Each of a press's six print heads is built on this beam, 1800 a year, which swings on a 14 mm cross axle, the datum for all sizes here. When it is level, a turntable lies 19 mm below the axle and reaches 40 mm outwards, two guide wheels 51.2 mm apart stand at 213 mm, and a saddle rests 25 mm above the axle, held by M8 bolts at 170 and 263 mm in 16 mm bosses fitted from below, with an M8 height screw at 290 mm and the saddle's end plate at 309 mm; when it is raised 32°, its heel lies flat on a pad 13 mm below the axle. Under it are welded a fin, with 8 x 5.6 mm tabs at 196 and 216 mm, and a spring ear, and it bears 40 N at 944 mm plus 28 N m from the springs.

Rectangular tube of 50 x 40 x 3 mm in S235 suits the gaps as it comes. Its width leaves 0.6 mm to each guide wheel, and its underside, 15 mm below the axle, clears the turntable by 4 mm. It is sawn, drilled, welded to its fittings and painted.

Strength is ample: (38 + 28) N m on the section through the axle hole gives 66 000 / 5600 = 12 MPa.

The heel is sawn at 32° to the arm's length, so that the cut face is level when the head is up and meets the pad flat. The other end stops at 305 mm, 4 mm short of the saddle's plate.

For the saddle bolts, the lower wall has 16.25 mm holes and the upper wall only 9 mm. The bosses pass through the first and butt against the second, so tightening a bolt grips one wall and does not crush the tube. Two 10 mm holes take the fin's tabs, which measure 9.8 mm across their corners.

The part in build123d (millimetres):

```python
"""Head arm. Its slanted heel lies flat on the pad when the head is up."""

from build123d import *

WALL = 3
TUBE_R = 2
CLEAR = {8: 9, 10: 11, 12: 13.5}  # clearance holes
WELD_NUT = {8: (14, 6.5, 10.5), 10: (17, 8, 12.5)}  # DIN 929: across flats, height, hole in the sheet
HEIGHT_X = 460
LIFT = 32
PILLOW_H = 19
PIVOT_X = 170
AXLE_HOLE = 14.25
HEAD_W, HEAD_H, HEAD_L, HEAD_LOW = 50, 40, 305, -15
PAD_T = 6
HEEL = PILLOW_H - PAD_T  # axle to the arm's slanted end
FIN_X = 206
FIN_TABS = (-10, 10)
FIN_HOLE = 10
HEIGHT_SCREW_X = HEIGHT_X - PIVOT_X
MOUNT_BOLT_X = (170, 263)
MOUNT_BOSS_HOLE = 16.25
DOWN = Rot(180, 0, 0)
LEFT = Rot(-90, 0, 0)


def tube(w, h, start, end):
    """EN 10219 tube along x, lying on z = 0."""
    with BuildPart() as part:
        with BuildSketch(Plane.YZ.offset(start)), Locations((0, h / 2)):
            RectangleRounded(w, h, TUBE_R + WALL)
            RectangleRounded(w - 2 * WALL, h - 2 * WALL, TUBE_R, mode=Mode.SUBTRACT)
        extrude(amount=end - start)
    return part.part


with BuildPart() as part:
    with Locations((0, 0, HEAD_LOW)):
        add(tube(HEAD_W, HEAD_H, -2 * HEAD_H, HEAD_L))
    split(bisect_by=Plane(Rot(0, LIFT, 0) * Pos(0, 0, -HEEL)))
    with Locations(LEFT):
        Hole(AXLE_HOLE / 2)
    with Locations(*[Pos(x, 0, HEAD_LOW) * DOWN for x in MOUNT_BOLT_X]):
        CounterBoreHole(CLEAR[8] / 2, MOUNT_BOSS_HOLE / 2, WALL)
    with Locations((HEIGHT_SCREW_X, 0)):
        Hole(WELD_NUT[8][2] / 2)
    with Locations(*[(FIN_X + x, 0, HEAD_LOW) for x in FIN_TABS]):
        Hole(FIN_HOLE / 2, WALL)

result = part.part
```
